This hinged lid closes an outdoor power connector to IP67. Sizes start from the centre of its mouth.

- Hinge: a 4 mm pin, 55 mm above and 29.5 mm behind, between cheeks 32.8 mm apart.
- Housing: its barrel, 77.2 mm across, lies under the hinge. The underside of its roof starts 37.5 mm behind and 57.5 mm up, and falls rearward at 16.5 degrees. The lid must swing clear of both.
- Seal: the lid carries a 3 mm gasket, 65.6 by 85 mm, squeezed to 2.5 mm on a land of 72.9 to 74.5 mm diameter. At the bottom the land runs out round a keyway, to 40.3 mm from centre.
- Locking ring: it presses 6.5 mm ahead, on a 71.5 mm circle, with an estimated 240 N. Its bore is 105 mm, and its lugs, on an 89 mm circle, must pass the lid's edge when it is put on. When open, its lug stops against the lid 14.4 mm beside centre.
- Cap: it snaps on and holds the ring. Its lip has a 58.8 mm bore, 7.3 to 7.7 mm ahead.
- Collar: pass over its flat, 42.5 mm up and 30 mm wide. Its rear face, 22 mm behind, stops the lid at 105 degrees, against 50 N at the rim, 112 mm from the hinge.
- Spring: a coil 10.1 by 20.6 mm round the pin. Its finger presses down 11.6 mm ahead of the pin.

Yearly need: 10,000.

The lid is a sealing plate on an arm, with everything else hung on those two. Flame-retardant nylon, in an impact-modified and UV-stabilised grade, is injection moulded with slides for the hinge.

The plate is 88 mm across and 4 mm thick at the seal. The ring presses only 1.1 mm inside the middle of the sealing land, and 3.9 mm at the keyway, so its force hardly bends the plate. Behind, a 67 mm spigot stretches the gasket, and a small bead keeps it on. In front, a hub with a 0.6 mm barb catches the cap.

The arm is 29 mm wide at the hinge and tapers slightly with the mould's draft, to stop the lug at 14.4 mm. It is 3.5 mm thick. Five ribs on it reach to about 1 mm from the ring's bore, so the ring bears on them when the open lid is forced.

The knuckle is hollow for the spring and bored 4.25 mm to turn freely. Two heels behind it meet the collar at 105 degrees. With 50 N at the rim they take 50 × 112 / 14 = 400 N, or about 18 MPa on their faces.

The model, in CadQuery:

```python
"""Lid. Z = 0 is the plate's sealing face, 2.5 mm ahead of the mouth; Z points ahead and Y up.

MOUTH_Z, HINGE_Z, COLLAR_Z and SEAT_Z count forward from a plane 77.5 mm behind the mouth.
"""

from math import cos, radians, sin, tan
import cadquery as cq

DRAFT = 0.5
SLOPE = tan(radians(DRAFT))
WALL = 3
PLAY = 0.3
MOUTH_Z = 77.5
HINGE_Y, HINGE_Z = 55, 48
BLOCK_W = 40
CHEEK_GAP = 32
KNUCKLE_HOLE = 4.25
COLLAR_Z = 55.5
RING_BORE_R = 52.5
GASKET_T = 3
SQUEEZE = 0.5
SEAT_Z = MOUTH_Z + GASKET_T - SQUEEZE
PLATE_R, PLATE_T, SPIGOT_R, HUB_R, HUB_L = 44, 4, 33.5, 29.3, 6
HUB_CATCH = 1.2
BARB = 0.6
KNUCKLE_R, ARM_W, ARM_Y, ARM_T, POCKET_W = 7, 29, 43.2, 3.5, 21.5
ARM_RIBS, ARM_RIB_W = 5, 3.1
OPEN = 105
WIRE_D = 1.3
COILS = 13
COIL_R = 4.4
COIL_PITCH = 1.5
FOOT_SLANT, FINGER_SLANT = 45, 15
COIL_ANGLE = COILS * 360 - FOOT_SLANT - FINGER_SLANT
COIL_L = COIL_PITCH * COIL_ANGLE / 360
LID_HINGE = cq.Plane(origin=(0, HINGE_Y, HINGE_Z - SEAT_Z), xDir=(0, 0, 1), normal=(-1, 0, 0))  # x forward, y up
ARM_L, ARM_UNDER, ARM_TOP = SEAT_Z - HINGE_Z, ARM_Y - HINGE_Y, ARM_Y + ARM_T - HINGE_Y
ARM_BELLY = [(0, ARM_UNDER), (ARM_L, ARM_UNDER - ARM_L * SLOPE)]


def turned(x, y, angle):
    """A point of a sketch turned about its origin."""
    a = radians(angle)
    return (x * cos(a) - y * sin(a), x * sin(a) + y * cos(a))


def revolved(*outline):
    """An outline of (r, z) turned about Z."""
    return cq.Workplane("XZ").polyline(outline).close().revolve(360, (0, 0, 0), (0, 1, 0))


def post(r, root, tip, draft=DRAFT):
    """A round post, or the core of a hole, that narrows from its root."""
    return revolved((0, root), (r, root), (r - abs(tip - root) * tan(radians(draft)), tip), (0, tip))


def bar(width, height, root, tip, draft=DRAFT):
    """A rectangular post that narrows from its root."""
    body = (
        cq.Workplane("XY", origin=(0, 0, root))
        .rect(width, height)
        .extrude(abs(tip - root), taper=draft)
    )
    if tip < root:
        body = body.mirror("XY", (0, 0, root))
    return body


def spring_pocket():
    # The hollow of the knuckle and the window for the spring's finger
    crown_r = COIL_R + WIRE_D / 2 + PLAY
    return (
        cq.Workplane(LID_HINGE)
        .moveTo(*turned(crown_r, 0, 25))
        .threePointArc(turned(crown_r, 0, 57.5), (0, crown_r))
        .lineTo(-20, crown_r + PLAY)
        .lineTo(-20, ARM_UNDER - 1)
        .lineTo(8, ARM_UNDER - 1)
        .lineTo(8, ARM_TOP)
        .close()
        .extrude(ARM_W, both=True)
        .intersect(bar(POCKET_W + PLAY, 3 * HINGE_Y, -ARM_L - 20, 0))
        .union(
            bar(WIRE_D + 2 * PLAY, 4, -ARM_L, 11 - ARM_L)
            .translate((-COIL_L / 2, ARM_Y + ARM_T + 1.9, 0))
        )
    )


stop = COLLAR_Z - HINGE_Z
heel = [turned(x, y, -OPEN) for x, y in ((-2, -5), (stop - 3, -15.7), (stop, -15.7), (stop, -11))]
arm = [(0, 0), *ARM_BELLY, (ARM_L, -20), (ARM_L + PLATE_T, -20), (ARM_L + PLATE_T, ARM_TOP - 0.25), (11, ARM_TOP),
       turned(KNUCKLE_R, 0, 24)]

lid = (
    cq.Workplane(LID_HINGE)
    .cylinder(2 * ARM_W, KNUCKLE_R)
    .union(cq.Workplane(LID_HINGE).polyline(arm).close().extrude(ARM_W, both=True))
    # meets the collar when the lid is open
    .union(cq.Workplane(LID_HINGE).polyline([*heel, ARM_BELLY[0], (0, 0)]).close().extrude(ARM_W, both=True))
    .intersect(
        bar(ARM_W, 3 * HINGE_Y, -ARM_L, PLATE_T)
        .union(bar(ARM_W, 3 * HINGE_Y, -ARM_L, -2 * ARM_L))
    )
    .union(cq.Workplane(LID_HINGE).cylinder(CHEEK_GAP + 0.2, 4))
    .cut(cq.Workplane(LID_HINGE).cylinder(BLOCK_W, KNUCKLE_HOLE / 2))
)

# ribs, on which the ring's rim bears when the open lid is forced
ribs = (
    cq.Workplane("XY", origin=(0, ARM_Y + 6, KNUCKLE_R - ARM_L))
    .rarray(2 * ARM_RIB_W, 1, ARM_RIBS, 1)
    .rect(ARM_RIB_W, 10)
    .extrude(PLATE_T - KNUCKLE_R + ARM_L, taper=DRAFT)
    .intersect(post(RING_BORE_R - 0.9, KNUCKLE_R - ARM_L, PLATE_T))
)
lid = lid.union(ribs).cut(spring_pocket())

# Sealing plate, with the gasket's beaded spigot behind and the cap's barbed hub in front
spigot = revolved((SPIGOT_R - 2, 0), (SPIGOT_R + 0.3, 0), (SPIGOT_R, -GASKET_T), (SPIGOT_R + 0.25, -GASKET_T - 0.5),
                  (SPIGOT_R - 0.6, -4.5), (SPIGOT_R - 1.8, -4.5))
hub = revolved((HUB_R - 1.8, 0), (HUB_R, 0), (HUB_R, HUB_CATCH), (HUB_R + BARB, HUB_CATCH + BARB / 2),
               (HUB_R - 0.1, HUB_L), (HUB_R - 1.7, HUB_L))
lid = (
    lid.union(post(PLATE_R, 0, PLATE_T))
    .cut(post(SPIGOT_R - 2, 0, PLATE_T - WALL, draft=45))
    .union(spigot)
    .union(hub.translate((0, 0, PLATE_T)))
)

result = lid
```
